Two drawers run side by side, and their inner slides need something to hang on. Depths are in mm from the case front, heights from the floor.

Two uprights, 19 thick, stand in line on the centre plane: one from depth 2 to 42, the other from 250 to 290. The slides lie back to back with their mounting faces 19 apart, flush with the uprights. Each is 35 high and centred at height 808, and runs from depth 30 to 280. Its screw holes are 37, 69, 133, 165, 197 and 229 from its front end; use three per slide. The screws are 4 x 12, with 11 mm going into the wood.

With both drawers open, 85 N, their own weight included, acts 88 mm ahead of the front upright's rear face. The joints are made in our shop. 3,000 a year.

Filling the whole space between the drawers with a board would only add weight, so I use a pine rail 208 mm long, 45 mm high and 19 mm thick. It fits between the uprights and leaves 5 mm above and below each slide.

The screws decide the holes. Two screws driven 11 mm from opposite faces need 22 mm, and there are only 19. So the left slide uses its holes at 37 and 133 mm here, with its third screw, at 229, landing in the rear upright. The right slide uses 69, 165 and 197. No two pilots are opposite each other.

Each end takes two glued 6 mm dowels, 28 mm apart in height, which stop the rail turning. The open drawers load the front end with about 120 N, about 2.1 MPa of shear in its dowels. It is sawn to length and bored in a jig.

The part in FreeCAD (millimetres):

```python
"""Divider, drawn about its middle (depth 146, height 808): x runs to the rear, y up, z to the right."""

import FreeCAD as App
import Part
from FreeCAD import Vector

CASE_D = 290
STOCK = 19  # planed pine of rails, doors, mullions and drawer fronts
GAP, SETBACK = 2, 2  # round doors and drawers; their faces behind the posts'
POST = 45
PANEL_IN = 27
PANEL_T = 6
PACKER_H = 45
RAIL_W = 40
PACKER_T = POST - PANEL_IN - PANEL_T
BORDER_T = 7
BOX_H = 100
BOX_Z = 758
BOX_Y, SLIDE_Z = SETBACK + BORDER_T + STOCK, BOX_Z + BOX_H / 2
SLIDE_Y = BOX_Y + GAP
DIVIDER_L = CASE_D - SETBACK - 2 * RAIL_W
DIVIDER_Y = (CASE_D + SETBACK) / 2
DOWEL_L = 30
SMALL = 6
CASE_HOLES = (37, 133, 229)
SPARE_HOLES = (69, 165, 197)  # of the case rail's 32 mm row: taken on the divider's right, so that the screws from its two faces pass
PILOT = {3: 2, 3.5: 2.5, 4: 2.8}
SHORT_PILOT = 12
HALF_DEEP = DOWEL_L / 2 + 1
PACKER_DOWELS = [(POST - PACKER_T / 2, SLIDE_Z + z) for z in (-14, 14)]
BOTH = (-1, 1)


part = Part.makeBox(DIVIDER_L, PACKER_H, STOCK, Vector(-DIVIDER_L / 2, -PACKER_H / 2, -STOCK / 2))
for s, row in zip(BOTH, (CASE_HOLES[:2], SPARE_HOLES)):
    pilots = [
        Part.makeCylinder(PILOT[4] / 2, SHORT_PILOT, Vector(SLIDE_Y + x - DIVIDER_Y, 0, s * STOCK / 2), Vector(0, 0, -s))
        for x in row
    ]
    dowels = [
        Part.makeCylinder(SMALL / 2, HALF_DEEP, Vector(s * DIVIDER_L / 2, z - SLIDE_Z, 0), Vector(-s, 0, 0))
        for _, z in PACKER_DOWELS
    ]
    part = part.cut(pilots + dowels)

result = part
Part.show(result)
```
